A robot drives onto a charger's floating nose, round and 48 mm thick, and may arrive 25 mm off sideways and 8 mm off in height. This part leads the nose to the contacts.

Heights count outward from the face of the post that carries the contacts. The contact tips stand at 22 mm, within 17 mm of the axis. The part belongs to the robot's hood, which lifts straight up past the fixed contacts, so it must not reach them. The hood's frame has its face at 85 mm. In it is a rebate of 113 x 77 mm with corners of 7 mm, whose floor is at 78 mm. The opening through that floor is 110 x 74 mm. The part goes in from the front.

The nose rubs along it at every docking. 100 a year.

The shape is a tapering shell from a wide rectangle to a nearly round throat. At this volume I print it in PA12 powder, which needs no tool and stands the rubbing.

The mouth is 106.2 x 70.2 mm inside. It catches the 48 mm nose up to 29 mm off sideways and 11 mm off in height. The throat is 50 mm wide with corners of 23 mm, which leaves the nose 1 mm a side. It runs straight for 10 mm, so the nose is lined up before it meets the contacts. The end lies at 24 mm, 2 mm clear of their tips.

A brim of 112.2 x 76.2 mm seats in the rebate. It has 0.4 mm of room a side, because printed sizes scatter, and adhesive fills the gap. The brim's face lies 1 mm behind the frame's. The wall is 3 mm at the throat.

The model, in FreeCAD:

```python
"""Charging funnel."""

import FreeCAD as App
import Part
from FreeCAD import Vector

WALL = 3
BOND = 0.18
BEZEL_Y = 357
PRINT_ROOM = 0.4  # on each side of the sintered bezel and funnel; the adhesive fills it
PORT_W = 113
PORT_H = 77
PORT_R = 7
PORT_DEPTH, PORT_LEDGE = 7, 1.5  # the rebate in which the funnel's brim seats
FUNNEL_DEPTH = 68
FUNNEL_FLOOR = 50
CONTACT_H = 6
FUNNEL_THROAT = 10
TRAY_FRONT = -272
FUNNEL_L = BEZEL_Y - 1 + TRAY_FRONT
FUNNEL_BASE = FUNNEL_L - FUNNEL_DEPTH


def rounded_rectangle(width, height, radius, z):
    """A wire centred on the z axis."""
    x, y = width / 2 - radius, height / 2 - radius
    centres = (Vector(x, y, z), Vector(-x, y, z), Vector(-x, -y, z), Vector(x, -y, z))
    arcs = [Part.makeCircle(radius, c, Vector(0, 0, 1), 90 * i, 90 * (i + 1)) for i, c in enumerate(centres)]
    edges = []
    for arc, following in zip(arcs, arcs[1:] + arcs[:1]):
        edges += [arc, Part.makeLine(arc.Vertexes[-1].Point, following.Vertexes[0].Point)]
    return Part.Wire(edges)


def make_funnel():
    """Guides the charger's plug. It ends short of the contacts, so that it lifts with the hood; the post's face lies on z = 0."""
    width, height = PORT_W - 2 * PRINT_ROOM, PORT_H - 2 * PRINT_ROOM
    brim, throat = BEZEL_Y + TRAY_FRONT - PORT_DEPTH + BOND, FUNNEL_BASE + CONTACT_H + 2 + FUNNEL_THROAT
    funnel = Part.Face(rounded_rectangle(width, height, PORT_R, brim)).extrude(Vector(0, 0, FUNNEL_L - brim))
    for wall, inset, mouth, hollow in ((0, PORT_LEDGE, brim, False), (WALL, WALL, FUNNEL_L, True)):
        floor = FUNNEL_FLOOR + 2 * (WALL - wall)
        neck = rounded_rectangle(floor, floor, floor / 2 - 2, throat)
        rim = rounded_rectangle(width - 2 * inset, height - 2 * inset, PORT_R - inset, mouth)
        flare = Part.makeLoft([neck, rim], True, False)
        tube = Part.Face(neck).extrude(Vector(0, 0, -FUNNEL_THROAT))
        if hollow:
            funnel = funnel.cut(flare).cut(tube)
        else:
            funnel = funnel.fuse(flare).fuse(tube)
    return funnel.removeSplitter()


result = make_funnel()
Part.show(result)
```
